Behind the door of a benchtop vacuum oven, one upright frame holds the hot chamber, the door and the control panel. x runs from the cabinet's middle, z up from the bench.

- It fits between cabinet sides 588 mm apart, from z 32 to the roof at 469.
- The chamber's rim, 320 x 295 mm with 40 mm corners, passes through at x 68, z 251. It reaches 150 °C and must not touch.
- Eight M5 studs hold the chamber, at (±85, ±158.5) and (±171, ±85) from that centre. Heat moves them outward by up to 0.5 mm.
- Control panel: M6 screws at x -283 and -177, z 41 and 461. Its fittings pass through, 54 mm either side of x -230, from z 54 to 399.
- Hinges: M5 screws at x 252 and 278, z 53 and 449, into plates behind. A lean on the open door pulls with 110 N.
- Door keeper: M8 at x -146, z 280, into a plate behind, pulled with 59 N.
- Yearly need: 1,200.

Three things meet in this frame: a chamber that grows with heat, a door that pulls on its hinges, and a panel that goes in with its fittings attached. One sheet of 1.5 mm DC01, cut in one setting, keeps their holes in place relative to each other. It is folded, welded into the cabinet and powder coated.

The chamber opening is 324 x 299 mm, which leaves 2 mm all round the hot rim. The stud holes are 7 mm for M5, so each stud has 1 mm of play, twice what the heat needs. The bay opening, 112 x 404 mm, passes the panel's fittings.

Right of the chamber only 64 mm of sheet remains, and both hinges load it. An 18 mm lip therefore stiffens that edge over its full height. Lips at the top and left are welded to the cabinet's roof and side.

The panel's holes are 8 mm, to centre M6 weld nuts.

The part in FreeCAD (millimetres):

```python
"""Front frame, drawn lying on its back: x from the cabinet's middle, y up the frame from mid-height (251 above the bench), z out of its front face.

So FRONT here points to the frame's foot, and DOWN to the cabinet's rear.
"""

import math

import FreeCAD as App
import Part
from FreeCAD import Vector

RIGHT = Vector(1, 0, 0)
LEFT = Vector(-1, 0, 0)
FRONT = Vector(0, -1, 0)
DOWN = Vector(0, 0, -1)
SIDES = (-1, 1)
CLEAR = {3: 3.4, 4: 4.5, 5: 5.5, 6: 6.6, 8: 9, 10: 10.5, 12: 12.5, 16: 16.4, 20: 20.4}
WELD_NUT = {5: (7, 10, 4), 6: (8, 11, 5)}  # hole, flats, high
WIDTH = 590
HEIGHT = 438
FOOT_H = 32
MID_Z = FOOT_H + HEIGHT / 2
TOP_Z = FOOT_H + HEIGHT
SHELL_T = 1
FRAME_T = 1.5
LIP = 18  # depth of the folded edges
INNER_W = WIDTH - 2 * SHELL_T
FRAME_TOP_LIP = (-167, 289.5)
FRAME_SIDE_LIP = 360
PANEL_W = 130
PANEL_X = (PANEL_W - WIDTH) / 2
PANEL_SCREWS = [(PANEL_X + sx * 53, MID_Z + sz * 210) for sz in SIDES for sx in SIDES]
BAY_OPENING = (112, 404)  # 2 clear of the panel's fittings on either side
CHAMBER_X = 68
CHAMBER_W = 300
CHAMBER_H = 275
CHAMBER_R = 30
WALL_T = 3
RIM_W = 10
RIM_PLAY = 2
OUTER_W, OUTER_H = CHAMBER_W + 2 * WALL_T, CHAMBER_H + 2 * WALL_T
FLANGE_STUD_OUT, FLANGE_STUD_PITCH, FLANGE_STUD_HOLE = 18, 170, 7
FLANGE_STUDS = [  # from the chamber's axis
    *[(a * FLANGE_STUD_PITCH / 2, b * (OUTER_H / 2 + FLANGE_STUD_OUT)) for b in SIDES for a in SIDES],
    *[(a * (OUTER_W / 2 + FLANGE_STUD_OUT), b * FLANGE_STUD_PITCH / 2) for a in SIDES for b in SIDES],
]
HINGE_X = 265
HINGE_SCREW_INSET = 21
HINGE_SCREW_PITCH = 26
HINGE_SCREWS = [(HINGE_X + sx * HINGE_SCREW_PITCH / 2, MID_Z + sz * (HEIGHT / 2 - HINGE_SCREW_INSET)) for sz in SIDES for sx in SIDES]
LATCH_AT = (-120, 280)
KEEPER_AT = (LATCH_AT[0] - 26, LATCH_AT[1])


def rounded_plate(x, y, width, height, radius, t):
    """A plate with round corners, centred on x, y, its top at z = 0."""
    plate = Part.makeBox(width, height, t, Vector(x - width / 2, y - height / 2, -t))
    return plate.makeFillet(radius, [e for e in plate.Edges if e.BoundBox.ZLength > t / 2])


def fold(at, inward, leg):
    """The placement square to a bend, through the middle of its outer corner: x along the web, y along the leg."""
    return App.Placement(at, App.Rotation(inward, leg, inward.cross(leg), "XYZ"))


def flange(edge, length, height, t, r=None):
    """A square bend and its leg; the web ends r + t short of the corner."""
    r = r or t
    c = r + t  # centre of the bend, in x and y
    end = r + 1.5 * t
    z = -length / 2
    outer_mid = c - (r + t) * math.sqrt(0.5)
    inner_mid = c - r * math.sqrt(0.5)
    section = Part.Wire([
        Part.makeLine(Vector(end, 0, z), Vector(c, 0, z)),
        Part.Arc(Vector(c, 0, z), Vector(outer_mid, outer_mid, z), Vector(0, c, z)).toShape(),
        Part.makeLine(Vector(0, c, z), Vector(0, height, z)),
        Part.makeLine(Vector(0, height, z), Vector(t, height, z)),
        Part.makeLine(Vector(t, height, z), Vector(t, c, z)),
        Part.Arc(Vector(t, c, z), Vector(inner_mid, inner_mid, z), Vector(c, t, z)).toShape(),
        Part.makeLine(Vector(c, t, z), Vector(end, t, z)),
        Part.makeLine(Vector(end, t, z), Vector(end, 0, z)),
    ])
    bent = Part.Face(section).extrude(Vector(0, 0, length))
    return bent.transformed(edge.toMatrix())


def relief(edge, length, t):
    """What a web loses where a flange ends inside its edge: the bend's room and a slot at each end."""
    room = Part.makeBox(2 * t, t, length, Vector(0, 0, -length / 2))
    slots = [Part.makeBox(3 * t, t, t, Vector(0, 0, s * (length + t) / 2 - t / 2)) for s in SIDES]
    return room.multiFuse(slots).removeSplitter().transformed(edge.toMatrix())


def chamber_outline(out):
    """Width, height and corner radius, so far outside the chamber's inner face."""
    return CHAMBER_W + 2 * out, CHAMBER_H + 2 * out, CHAMBER_R + out


t, top = FRAME_T, TOP_Z - SHELL_T - MID_Z
lips = [(fold(Vector(sum(FRAME_TOP_LIP) / 2, top, 0), FRONT, DOWN), FRAME_TOP_LIP[1] - FRAME_TOP_LIP[0])]
lips += [
    (fold(Vector(-INNER_W / 2, 0, 0), RIGHT, DOWN), FRAME_SIDE_LIP),
    (fold(Vector(INNER_W / 2, -SHELL_T, 0), LEFT, DOWN), HEIGHT - 2 * SHELL_T),
]

frame = rounded_plate(0, -SHELL_T / 2, INNER_W, HEIGHT - SHELL_T, SHELL_T, t)
openings = [
    rounded_plate(PANEL_X, 0, *BAY_OPENING, 10, t),
    rounded_plate(CHAMBER_X, 0, *chamber_outline(RIM_W + RIM_PLAY), t),
]
for x, y in FLANGE_STUDS:
    openings.append(Part.makeCylinder(FLANGE_STUD_HOLE / 2, t, Vector(CHAMBER_X + x, y, -t)))
for places, d in ((PANEL_SCREWS, WELD_NUT[6][0]), (HINGE_SCREWS, CLEAR[6]), ([KEEPER_AT], CLEAR[8])):
    for x, z in places:
        openings.append(Part.makeCylinder(d / 2, t, Vector(x, z - MID_Z, -t)))
frame = frame.cut(openings)

for edge, length in lips:
    frame = frame.cut(relief(edge, length, t))
    frame = frame.fuse(flange(edge, length, LIP, t)).removeSplitter()

result = frame
Part.show(result)
```
